A sheet channel carries LEDs out of a vibrating bowl and sticks out 95 mm beyond the bowl's rim. This part props it from below.

- The channel is 1 mm stainless with a flat underside. Take that underside and the rim's outer face as the datum.
- The rim is 1.5 mm stainless and reaches 10.6 mm below the channel. It is curved, and here its face lies about 50 degrees off square to the channel's length.
- The channel's free part weighs about 0.08 kg and shakes up and down with 2.2 g at 100 Hz. Count on 3 N, 48 mm out from the rim. The bowl's twist also shakes it sideways, with about 14.5 g. Count on 12 N for that, at the same place.
- The channel is 38 mm wide, and is itself welded to the rim and to the bowl's inner wall.
- This part is welded to the channel and to the rim, and painted with the bowl.

There are two such bowls on a machine, so 40 a year.

A bracket on edge gives the most stiffness for its weight, and weight matters on a part that shakes. I cut it from 2 mm 304, the same steel as its neighbours, so it welds without trouble. Laser cutting is the only step.

At the rim it is 8 mm deep, which leaves 2.6 mm of rim below it for the weld. If it carried the outlet's up and down load alone, the stress there would be 3 x 48 / 21 = 7 MPa, low enough for welds at 100 Hz. Sideways it would be 12 x 48 / 5.3 = 109 MPa, far too much, so that load has to go through the channel's own welds to the bowl. The channel's floor, 1 mm thick and 38 mm wide, sees only 12 x 48 / 241 = 2.4 MPa from it. It runs 40 mm along the channel and tapers to 2 mm, as the load fades outward, so 55 mm of channel is left free.

The end at the rim is cut square. Against the slanted face that leaves a wedge of up to 2.5 mm at one side, which the weld has to fill. In return the same flat piece serves left and right bowls.

The model, in build123d:

```python
"""Outlet gusset, drawn lying flat: x runs out from the rim's face, y is up, and y = 0 is the channel's underside."""

import math
from functools import cache
from build123d import *

TRACK_T = 2
GUSSET = (40, 8)


def outline(corners):
    """A face through corners (u, v) or (u, v, radius)."""
    edges, ends = [], []
    for before, corner, after in zip(corners[-1:] + corners[:-1], corners, corners[1:] + corners[:1]):
        p = Vector(corner[:2])
        if len(corner) == 2 or not corner[2]:
            ends.append((p, p))
            continue
        a, b = (Vector(before[:2]) - p).normalized(), (Vector(after[:2]) - p).normalized()
        half = math.radians(a.get_angle(b)) / 2
        run, crown = corner[2] / math.tan(half), corner[2] / math.sin(half) - corner[2]
        ends.append((p + a * run, p + b * run))
        edges.append(Edge.make_three_point_arc(p + a * run, p + (a + b).normalized() * crown, p + b * run))
    edges += [Edge.make_line(a[1], b[0]) for a, b in zip(ends, ends[1:] + ends[:1]) if (a[1] - b[0]).length > 1e-6]
    return Face(Wire(edges))


def prism(plane, corners, span, mode=Mode.ADD):
    """An outline on Plane.XY, XZ or YZ, drawn out over span of the third axis."""
    way = Vector(*map(abs, plane.z_dir))
    extrude(Pos(way * span[0]) * (plane * outline(corners)), span[1] - span[0], dir=way, mode=mode)


@cache
def make_outlet_gusset():
    with BuildPart() as p:
        prism(Plane.XY, [(0, 0), (0, -GUSSET[1]), (4, -GUSSET[1]), (GUSSET[0], -2), (GUSSET[0], 0)], (0, TRACK_T))
    return p.part


result = make_outlet_gusset()
```
